A centrifugal blower in an air shower needs one part that closes the motor side of its housing, holds the motor and stands on two of the blower's four rubber mounts.

Datum: shaft axis at the motor's flange face; x across, y up. The motor lies behind, the wheel in front.

- Motor: IEC 71 B14, spigot 70, four M6 on an 85 circle at 45°; 5.8 kg, 2800 rpm.
- The housing's curved wall, 1.2 thick, is welded to the front. Its inner face reaches x = -127 and 158, y = -143 and 104. The top left corner has a radius of 110. An outlet between x = 52 and 158 rises to y = 170.
- Mount tops lie at y = -195, with M6 threads at x = ±108, 147 behind the flange face.
- The whole blower weighs 13 kg.
- Indoor air, 10 to 35 °C. 400 a year.

Plate and foot can be one piece: I fold the bottom edge back under the motor, and no bracket has to be aligned. The foot's underside sits at y = -195 and runs back 170 from the plate's front, with two 6.6 mm holes over the mounts.

At its sides and top the upright keeps a rim 8 mm outside the curved wall's inner face, wide enough for a fillet weld. It is cut away beside the outlet and rounded at 110 in the top left corner.

A 70.3 hole centres the motor's spigot, with four 6.6 holes on 85 for its screws.

I take 2.66 mm galvanised DX51D, laser-cut, folded, and powder coated once the housing is welded. If the whole 13 kg rested on these two mounts, the 301 mm wide foot would see 128 x 147 / (301 x 2.66² / 6) = 53 MPa.

The part in OpenSCAD (millimetres):

```openscad
// Scroll back plate.

$fn = 192;

STOUT = 1.9;
PLATE = 2.66;
TUBE = 38.1;
CLEAR_6 = 6.6;
FLOOR = TUBE + STOUT;
BLOWER_Z = 260;
SCROLL_RIM = 8;
OUTLET_TOP = 170;
SCROLL_OUT = 158;
SCROLL_IN = 127;
SCROLL_UP = 104;
TONGUE = 52;
SCROLL_RADIUS = 110;
MOUNT_H = 25;
MOUNT_X = 108;
FOOT_DROP = BLOWER_Z - FLOOR - MOUNT_H;
MOTOR_FOOT = 170;
FOOT_INSET = 20;
MOUNTS = [for (s = [-1, 1]) [s * MOUNT_X, PLATE - MOTOR_FOOT + FOOT_INSET]];
MOTOR_SPIGOT = 70;
MOTOR_PCD = 85;
eps = 0.01;

function arc(centre, r, from, to) =
    let (steps = $fn / 4)
    [for (i = [0 : steps])
        let (a = from + (to - from) * i / steps)
        centre + r * [cos(a), sin(a)]];

// Section of the folded sheet in y and z; the inside radius is the sheet's thickness.
module folded() {
    bend = [2 * PLATE - FOOT_DROP, -PLATE];
    polygon(concat(
        [[OUTLET_TOP, PLATE]],
        arc(bend, 2 * PLATE, 90, 180),
        [[-FOOT_DROP, PLATE - MOTOR_FOOT], [PLATE - FOOT_DROP, PLATE - MOTOR_FOOT]],
        arc(bend, PLATE, 180, 90),
        [[OUTLET_TOP, 0]]
    ));
}

// Round holes that run so far to each side of z = 0.
module holes(points, d, reach = 4) {
    for (p = points)
        translate(p) cylinder(d = d, h = 2 * reach, center = true);
}

// A side of the scroll on z = 0, running down into a foot.
module scroll_plate() {
    left = -SCROLL_IN - SCROLL_RIM;
    right = SCROLL_OUT + SCROLL_RIM;
    tongue = TONGUE - SCROLL_RIM;
    top = SCROLL_UP + SCROLL_RIM;
    intersection() {
        translate([left - eps, 0, 0])
            rotate([90, 0, 90])
                linear_extrude(right - left + 2 * eps) folded();
        linear_extrude(2 * MOTOR_FOOT, center = true)
            polygon(concat(
                [[left, -FOOT_DROP - eps], [right, -FOOT_DROP - eps],
                 [right, OUTLET_TOP + eps], [tongue, OUTLET_TOP + eps], [tongue, top]],
                arc([left + SCROLL_RADIUS, top - SCROLL_RADIUS], SCROLL_RADIUS, 90, 180)
            ));
    }
}

function motor_screws() = [for (a = [45 : 90 : 315]) MOTOR_PCD / 2 * [cos(a), sin(a)]];

difference() {
    scroll_plate();
    holes([[0, 0]], MOTOR_SPIGOT + 0.3);
    holes(motor_screws(), CLEAR_6);
    translate([0, -FOOT_DROP, 0]) rotate([90, 0, 0]) holes(MOUNTS, CLEAR_6);
}
```
